Rear cover for a robot's head, a 10.1 inch touch screen that turns 45 degrees each way on a fixed neck. 500 a year, seen from all sides and wiped daily.

Datum: a point in the face's plane, 2.5 mm below the middle of the frame's lower edge; x across, y up the face, depth behind it.
- The front frame ends at depth 10. There its half width is 130 at y 11 and 161 at y 156; its lower edge bows to y 2.5 and its upper to 166.5 in the middle.
- The frame has four bosses, 6 mm thick with 2.3 mm pilot holes, ending at depth 13.5: x ±121 at y 34 and x ±138 at y 134.
- The neck, 60 mm thick, ends at y 26, depth 45, and leans 18 degrees to the face.
- Six microphones, 24 mm apart, sit under the top edge at depth 28.
- The contents reach depth 73.

Goods stand 136 mm behind the neck's axis. The cover must come off with the head in place.

The cover is a bowl with deep screw posts inside and an opening across its underside. Vacuum forming cannot make the posts, so it is injection-moulded in ABS with a 2.5 mm wall, then painted.

It ends at depth 84, which clears the contents, and narrows from 320 mm wide at the front to 155 mm at the back. When the head turns, its corners therefore swing only about 121 mm behind the neck's axis.

Four tapered posts run forward to the frame's bosses. Each has a socket 1.5 mm deep that centres it on its boss, and a well from behind that sinks the screw head.

The neck's opening is 62 mm wide, 1 mm clear on each side, and runs out to the front edge. That lets the cover slide off backward past the neck. A slide in the mould forms it. The six 3 mm microphone holes also lie across the mould's opening direction; they are drilled in a jig, which saves a second slide.

The part in CadQuery (millimetres):

```python
"""Head shell. x and y run as in the brief; z points out of the face, so depth is -z."""

import math
import cadquery as cq

THIN_WALL = 2.5  # of the cover
BEZEL_DEPTH = 10
HEAD_ROWS = [(-BEZEL_DEPTH, 130, 161, 2.5, 11, 156, 166.5, 6),
             (-28, 124, 153, 11.5, 15, 151, 161, 12),
             (-55, 108, 130, 25, 27, 138, 146, 20),
             (-74, 90, 105, 34.5, 36, 123, 128, 24),
             (-84, 72, 80, 42, 43, 110, 113, 22)]
HEAD_BOSS_D = 6
HEAD_BOSS_Z = -13.5
HEAD_SHELL_SCREWS = [(side * x, y) for side in (-1, 1) for x, y in ((121, 34), (138, 134))]
NECK_OPENING_Y, NECK_OPENING_Z, NECK_OPENING_W = 42, -46.5, 58
MIC_Y = 149
MIC_Z = -28
MIC_PITCH = 24
MIC_HOLE = 3
NECK_D = 60
FAR = 1500  # longer than the robot, for cuts through all


def head_section(z, below, above, low, low_corner, high_corner, high, corner):
    outline = (
        cq.Workplane("XY", origin=(0, 0, z))
        .moveTo(-below, low_corner)
        .threePointArc((0, low), (below, low_corner))
        .lineTo(above, high_corner)
        .threePointArc((0, high), (-above, high_corner))
        .close()
        .val()
    )
    return outline.fillet2D(corner, outline.Vertices())


def head_form(wall=0):
    """The head's rear shell; with a wall, the room inside it."""
    rows = []
    for k, (z, *sizes, corner) in enumerate(HEAD_ROWS):
        before, after = HEAD_ROWS[max(k - 1, 0)], HEAD_ROWS[min(k + 1, len(HEAD_ROWS) - 1)]
        slopes = [(b - a) / (after[0] - before[0]) for a, b in zip(before[1:], after[1:])]
        sizes = [size + way * wall * math.hypot(1, slope) for size, slope, way in zip(sizes, slopes, (-1, -1, 1, 1, -1, -1))]
        rows.append((z, *sizes, corner - wall))
    form = cq.Workplane(obj=cq.Solid.makeLoft([head_section(*row) for row in rows]))
    if wall:
        floor = HEAD_ROWS[-1][0] + wall
        form = form.intersect(
            cq.Workplane("XY", origin=(0, 0, floor))
            .box(2 * FAR, 2 * FAR, -floor, centered=(True, True, False))
        )
    return form


def neck_section(y, grow=0):
    half = NECK_D / 2 + 1 + grow
    return (
        cq.Workplane("XZ", origin=(0, y, 0))
        .moveTo(-half, NECK_OPENING_Z)
        .ellipseArc(half, NECK_OPENING_W / 2 + grow, 180, 360)
        .lineTo(half, grow)
        .lineTo(-half, grow)
        .close()
        .val()
    )


def neck_opening():
    """Clears the slanting neck by 1 or more, and is open to the front, so that the shell comes off backward with the head in place."""
    grow = 2 * NECK_OPENING_Y * math.tan(math.radians(1))
    sections = [neck_section(NECK_OPENING_Y), neck_section(-NECK_OPENING_Y, grow)]
    return cq.Workplane(obj=cq.Solid.makeLoft(sections, True))


def at_screws(profile):
    """Turns a profile of (radius, z) points about each of the shell's screws."""
    turned = cq.Workplane("XZ").polyline(profile).close().revolve(360, (0, 0), (0, 1)).val()
    return (
        cq.Workplane("XY")
        .pushPoints(HEAD_SHELL_SCREWS)
        .eachpoint(lambda loc: turned.moved(loc))
    )


def head_wells():
    """Counterbores for the shell's screws, from behind."""
    seat = HEAD_BOSS_Z - 2
    return at_screws([(0, HEAD_BOSS_Z), (1.6, HEAD_BOSS_Z), (1.6, seat),
                      (3.1, seat), (3.8, seat - 50), (0, seat - 50)])


def head_posts():
    """The shell's screw posts, each with a socket for a boss of the bezel."""
    top = HEAD_BOSS_Z + 1.5
    return at_screws([(0, HEAD_BOSS_Z), (HEAD_BOSS_D / 2 + 0.15, HEAD_BOSS_Z),
                      (HEAD_BOSS_D / 2 + 0.4, top), (4.7, top),
                      (5.6, top - 55), (0, top - 55)])


def head_room():
    return head_form(THIN_WALL).cut(head_posts())


MIC_HOLES = [((k - 2.5) * MIC_PITCH, MIC_Z) for k in range(6)]

mic_drills = (
    cq.Workplane("XZ", origin=(0, MIC_Y, 0))
    .pushPoints(MIC_HOLES)
    .circle(MIC_HOLE / 2)
    .extrude(-30)
)

shell = (
    head_form()
    .cut(head_room())
    .cut(head_wells())
    .cut(neck_opening())
    .cut(mic_drills)
)

result = shell
```
